The vessel of a horizontal vacuum furnace is cooled by a water jacket. This head closes the jacket at the rear. Twelve a year, one per furnace.

Measured from the vessel's axis and the jacket's rear edge:
- The jacket is 1880 mm outside, with a 6 mm wall.
- Inside lies the vessel's own dished head: 1834 outside, crown radius 1832, knuckle radius 137, straight rim 20. The water is 17 mm deep in the jacket and must find no narrower place here.
- A gas pipe, 324 outside, passes through both heads, parallel to the axis and 180 to one side.
- Two level stays, 80 wide and 12 thick, meet it at axis height, 720 to each side.
- A crossbeam stands 350 behind the edge, from 515 above the axis upward.
- The water can reach 4 bar, where a relief valve opens.
- The outside stays under 60 °C.

The head has to hold 4 bar and keep an even distance from the head inside it. I give it the same centres of curvature: outside radii of 1855 at the crown and 160 at the knuckle, less a 6 mm wall, leave 17 mm of water everywhere.

It is spun from P355 plate, because twelve a year would not pay for press dies. The 6 mm wall and the 20 mm straight rim meet the jacket edge to edge for a butt weld. Stress in the knuckle is 0.4 × 1849 × 1.62 / (2 × 6) = 100 MPa, where 1.62 is the usual factor for this crown and knuckle. The steel yields at about 355. Stress is higher at the pipe's hole: the crown carries 0.4 × 1849 / (2 × 6) = 61.6 MPa in every direction. In a flat plate a round hole would double that at its edge, to about 123 MPa; in a thin dome the edge of so wide a hole also bends, and the peak is well above that. So I check the hole by the section it takes away. At two thirds of yield, 237 MPa, the crown needs only 0.4 × 1849 / (2 × 237) = 1.6 mm of its 6. The hole removes 324 × 1.6 = 518 mm² of that, and the spare 4.4 mm in the 150 mm on each side of it gives back 300 × 4.4 = 1320 mm², so it needs no stiffening ring.

The pipe's hole is bored after spinning, parallel to the axis, at 324.1, so the pipe slides through and can be welded all round. At 515 above the axis the head is 297 deep, 53 short of the crossbeam.

The model, in OpenSCAD:

```openscad
// Rear outer head.

$fn = 180;

FIT = 0.05;  // fit-up gap of a welded seam
JACKET_R = 940;
JACKET_T = 6;
HEAD_CROWN = 1855;
HEAD_KNUCKLE = 160;
HEAD_SKIRT = 20;
DUCT_D = 324;
GAS_OUT_Y = 180;

function polar(r, degrees) = [r * cos(degrees), r * sin(degrees)];

// Points from one angle to another, in equal steps
function arc(centre, r, from, to, steps) =
    [for (k = [0 : steps]) centre + polar(r, from + (to - from) * k / steps)];

function tail(points) = [for (k = [1 : len(points) - 1]) points[k]];

module drill(d, z0, z1) {
    translate([0, 0, z0])
        cylinder(d = d, h = z1 - z0);
}

// A torispherical head that stands on z = 0, by its outside sizes.
module dished(r, t, crown, knuckle, skirt) {
    lean = acos((r - knuckle) / (crown - knuckle));
    bend = [r - knuckle, skirt];
    centre = [0, skirt - (crown - knuckle) * sin(lean)];

    rotate_extrude()
        polygon(concat(
            [[r, 0]],
            arc(bend, knuckle, 0, lean, 16),
            tail(arc(centre, crown, lean, 90, 20)),
            arc(centre, crown - t, 90, lean, 20),
            tail(arc(bend, knuckle - t, lean, 0, 10)),  // ten chords inside the knuckle
            [[r - t, 0]]
        ));
}

difference() {
    dished(JACKET_R, JACKET_T, HEAD_CROWN, HEAD_KNUCKLE, HEAD_SKIRT);
    translate([GAS_OUT_Y, 0, 0])
        drill(DUCT_D + 2 * FIT, 0, 400);
}
```
